Clinics clamp the thigh side of a prosthetic leg to a standard four-sided pyramid on top of the knee, and that pyramid is the part wanted. Heights are from the centre of the knee housing's 25 mm radius dome. The aluminium dome ends in a flat at 23 mm, and only 13.6 mm of metal lies between this flat and a fluid chamber. Four M8 set screws press at 30.6 mm, square to faces that lean out 14 degrees and must line up with the walking direction. The receiver round it has a 26 mm bore, whose roof cones in from 33.8 mm at the wall to a 12 mm hole at 36.6 mm, and tilts 7 degrees. Bending reaches 105 N m, where the implant above yields, and twist reaches 15 N m. Sweat and rain get in. Yearly need: 1,500.

If dome and shoulder give no help, 105 N m toward a corner puts 105,000 / 207 mm³ = 507 MPa in the neck, which its fillets leave 12.06 mm square, and 105,000 / 187 mm³ = 561 MPa in the 12.4 mm relief above the stem's thread. That calls for stainless 420, hardened to about 900 MPa. It is turned from bar, and then its four faces are milled.

An M14 x 1 stem of 8.5 mm fixes it and leaves 5.1 mm for the hole's run-out and the chamber's wall. The fine pitch fits more turns into that length. Tightened to 60 N m, it holds four times the 15 N m of twist. A thread stops at no certain angle, so the faces are milled to a mark taken with the stem tight in its own housing.

The head ends at 35 mm, with its rim bevelled, so it clears the receiver's roof when tilted. At the shoulder's 18.5 mm it would clear the bore by only 0.03 mm at 7 degrees toward a face, and toward a corner it would meet the bore at 6.4 degrees, short of the 7 needed. So the head is turned down to 17.5 mm. At 7 degrees toward a corner its rim then reaches 8.75 cos 7° + 34 sin 7° = 12.83 mm from the bore's axis, which clears the 13 mm wall by 0.17 mm. The smaller diameter starts above the neck's fillet, and leaves the neck its full square. A 1 mm fillet eases the neck's root. The relief above the thread is more highly stressed, and cracks would start in sharp corners there, so both corners have a 0.6 mm radius, as is usual for a 1 mm pitch. The upper one widens the stem to 13.6 mm under the shoulder, while the housing's thread has a bore of 12.9 mm. The housing's designer is therefore asked for a 90 degree countersink of 14.4 mm on the threaded hole, which clears the radius by over 0.2 mm. It costs no turns, since it faces the relief.

The model, in build123d:

```python
"""Top pyramid. Its faces are milled to a mark taken with the stem tight in its own housing; it is then locked there at 60 N m with compound, four times the twist that reaches it."""

import math
from build123d import *

DOME_FLAT = 23
PYRAMID_D, PYRAMID_NECK, PYRAMID_FOOT, PYRAMID_TOP, PYRAMID_ANGLE = 18.5, 11.5, 24.6, 35, 14
PYRAMID_HEAD = 17.5  # above the neck's fillet; clears the receiver's bore at 7 degrees toward a corner
PYRAMID_HOLE, PYRAMID_ROOT = (6, 6), 1  # diameter, depth; the fillet at its neck
TOP_STEM = (14, 1, 8.5)  # thread, pitch, length
STEM_ROOT = 0.6  # the radius at both ends of its relief; the housing's hole is countersunk to 14.4 to clear it
UP = (0, 0, 1)


def tan(degrees):
    return math.tan(math.radians(degrees))


def turned(*profile):
    """The solid of a profile of (radius, z) about Z."""
    with BuildPart() as part:
        with BuildSketch(Plane.XZ):
            Polygon(*profile, align=None)
        revolve(axis=Axis.Z)
    return part.part


def drill(places, out, d, depth, sink=0):
    """Holes that open toward out; sink is the diameter of a 90 degree countersink."""
    mouth = [(sink / 2, 0), (d / 2, (d - sink) / 2)] if sink else [(d / 2, 0)]
    tool = turned((0, 0), *mouth, (d / 2, -depth), (0, -depth))
    with Locations(*[Plane(place, z_dir=out) for place in places]):
        add(tool, mode=Mode.SUBTRACT)


def pyramid_half(z):
    return PYRAMID_NECK / 2 + (z - PYRAMID_FOOT) * tan(PYRAMID_ANGLE)


def pyramid():
    r, head, neck, top = PYRAMID_D / 2, PYRAMID_HEAD / 2, PYRAMID_NECK / 2, pyramid_half(PYRAMID_TOP)
    step = PYRAMID_FOOT + PYRAMID_ROOT
    with BuildPart() as part:
        add(turned((0, DOME_FLAT), (r, DOME_FLAT), (r, step), (head, step), (head, PYRAMID_TOP - 1), (head - 1, PYRAMID_TOP), (0, PYRAMID_TOP)))
        for plane in (Plane.XZ, Plane.YZ):
            with BuildSketch(plane):
                Polygon((PYRAMID_D, PYRAMID_FOOT), (PYRAMID_D, PYRAMID_TOP), (top, PYRAMID_TOP), (neck, PYRAMID_FOOT), align=None)
                fillet(vertices().sort_by(Axis.X)[0], PYRAMID_ROOT)
                mirror(about=Plane.YZ)
            extrude(amount=PYRAMID_D, both=True, mode=Mode.SUBTRACT)
        drill([(0, 0, PYRAMID_TOP)], UP, *PYRAMID_HOLE)
    return part.part


def stem(z, d, pitch, length):
    """A threaded stem down from a shoulder at z, with its relief."""
    r, root, relief = d / 2, d / 2 - 0.8 * pitch, 2 * pitch
    return turned((0, z), (root, z), (root, z - relief), (r, z - relief), (r, z - length + pitch / 2), (r - pitch / 2, z - length), (0, z - length))


with BuildPart() as part:
    add(pyramid())
    add(stem(DOME_FLAT, *TOP_STEM))
    relief_r = TOP_STEM[0] / 2 - 0.8 * TOP_STEM[1]
    fillet(edges().filter_by(GeomType.CIRCLE).filter_by(lambda e: abs(e.radius - relief_r) < 0.01), STEM_ROOT)

result = part.part
```
